Behind a robot's base sits a box with its cable sockets and a battery. It has a floor and two end walls, but is open at the top and both sides. This part closes it.

Heights count from the underside of the box's floor, lengths from the flat on the robot's base that the box is screwed to.

- The box is 226 mm wide and 160 long. Its end walls are 98 high.
- Along each side stands a lip 24 high, with captive M4 threads 15 up, at 35 and 125 from the flat.
- The cover comes on from behind, because the robot's turning body hangs over the front edge.
- It is taken off to change the battery, and must have its own earth connection.
- Dusty workshop, occasional knocks; 150 a year.

Two side walls and a roof are missing, so one folded U supplies all three. I cut it from 2 mm DC01 by laser and bend it twice; at 150 a year that needs no tool of its own.

It is 231 mm wide outside and so 227 inside, 1 mm wider than the box. Exactly the width of the box would leave no room for paint: at 0.08 mm on each of four faces, the cover would be 0.3 mm too tight to slide on. The paint takes 0.32 mm of the spare 1 mm, and the screws draw each side in by the other 0.34 mm. The sides are 100 deep from the top, and the roof's underside clears the end walls by 2 mm. With both ends open, the U comes on from behind; it is held up a little, so that its earth stud passes the end wall, and then drops. It starts 1 mm short of the base, so an uneven casting can't hold it off its screws.

Four 4.5 mm holes, 87 mm down from the top, meet the captive threads. The screws go in from the sides, where a driver has room. The roof has no cut-outs, and an earth stud can be welded to its inside before coating.

The part in FreeCAD (millimetres):

```python
"""Connector cover, upside down: the roof's outside lies on z = 0 and the sides rise from it. y counts from the flat on the base."""

import FreeCAD as App
import Part
from FreeCAD import Vector

CLEARANCE = {2.5: 2.9, 3: 3.4, 4: 4.5, 5: 5.5, 6: 6.6, 8: 9, 10: 11, 12: 13.5, 16: 18}
X = Vector(1, 0, 0)
BOX_W = 230  # the box and the cover's two sides
BOX_PLAY = 1  # the cover is so much wider inside than the box, for the paint on both
BOX_L = 160
BOX_H = 102
BOX_SCREWS = (35, 125)
CAP_T = 2
BOX_SCREW_Z = 15


def rounded_block(half, y0, y1, z0, z1, r):
    """A block from -half to half in x, with its two lower edges along y rounded."""
    block = Part.makeBox(2 * half, y1 - y0, z1 - z0, Vector(-half, y0, z0))
    edges = [e for e in block.Edges if abs(e.CenterOfMass.x) > half - 0.01 and e.CenterOfMass.z < z0 + 0.01]
    return block.makeFillet(r, edges)


def connector_cover():
    half = (BOX_W + BOX_PLAY) / 2
    outside = rounded_block(half, 1, BOX_L, 0, BOX_H - 2, 2 * CAP_T)
    inside = rounded_block(half - CAP_T, 0, BOX_L + 1, CAP_T, BOX_H, CAP_T)
    holes = [
        Part.makeCylinder(CLEARANCE[4] / 2, 2 * half + 2, Vector(-half - 1, y, BOX_H - BOX_SCREW_Z), X)
        for y in BOX_SCREWS
    ]
    return outside.cut(inside).cut(holes)


result = connector_cover()
Part.show(result)
```
